Background: a switchable magnet hangs under a cast aluminium ring, and three screws hold the two together. This part lies on the ring, under the screw heads.

Heights are from the ring's top face, on the magnet's axis.

- Ring: 9 mm thick, bore 24 mm, at the floor of a 53 mm round recess.
- Magnet: its 23.8 mm neck fills the ring's bore up to 0.5 mm below the ring's top face. A 10 mm stem rises through the middle and turns with its knob, whose 14 mm hub starts at height 6.
- Screws: M3 x 18 button heads at 0°, 120° and 240° on a 16 mm radius. They need at least 6 mm of thread in the magnet below the ring.
- The magnet's pull, up to 560 N, passes from the ring through this part to the three heads.
- It must keep grit and cutting sparks out of the ring's bore.
- 1,500 a year, used outdoors too.

A flat disc spreads the screw heads' load over the cast ring, and it covers the bore, all but a gap round the stem. Each head carries 560 / 3 = 187 N.

The screws allow 18 - 9 - 6 = 3 mm at most. I take 2.5 mm, which leaves 6.5 mm of thread. The diameter is 51 mm, so the disc drops into the recess with 1 mm all round and covers the ring. The middle hole is 12 mm: the stem turns with 1 mm of clearance, and most of the 24 mm bore stays covered. But that 1 mm gap is open: fine grit and sparks would fall through it onto the magnet's neck, so the disc alone doesn't keep them out. A silicone washer round the stem closes it, 10 mm bore, 16 mm outside and 4 mm thick, cut from sheet and slipped on before the knob. The knob's hub squeezes it by 0.5 mm into the 6 - 2.5 = 3.5 mm above the disc, and presses it onto the disc over a rim (14 - 12) / 2 = 1 mm wide round the hole. The washer is a piece of its own, so the model below is the disc only. The screw holes are 3.4 mm.

Stainless 304 needs no coating that sparks could burn or screw heads could chip. The outline and four holes are flat work, so laser cutting makes the whole part without a tool.

The part in CadQuery (millimetres):

```python
"""Magnet cap."""

from math import cos, radians, sin
import cadquery as cq

CLEARANCE = {3: 3.4, 4: 4.5, 5: 5.5, 6: 6.6, 8: 9}
RING_D = 52
MAGNET_CAP_T = 2.5
MAGNET_SCREWS = [(16 * cos(radians(a)), 16 * sin(radians(a))) for a in (0, 120, 240)]

result = (
    cq.Workplane("XY")
    .circle((RING_D - 1) / 2)
    .circle(12 / 2)  # a silicone washer 10 x 16 x 4 under the knob's hub closes the gap round the stem
    .pushPoints(MAGNET_SCREWS)
    .circle(CLEARANCE[3] / 2)
    .extrude(MAGNET_CAP_T)
)
```
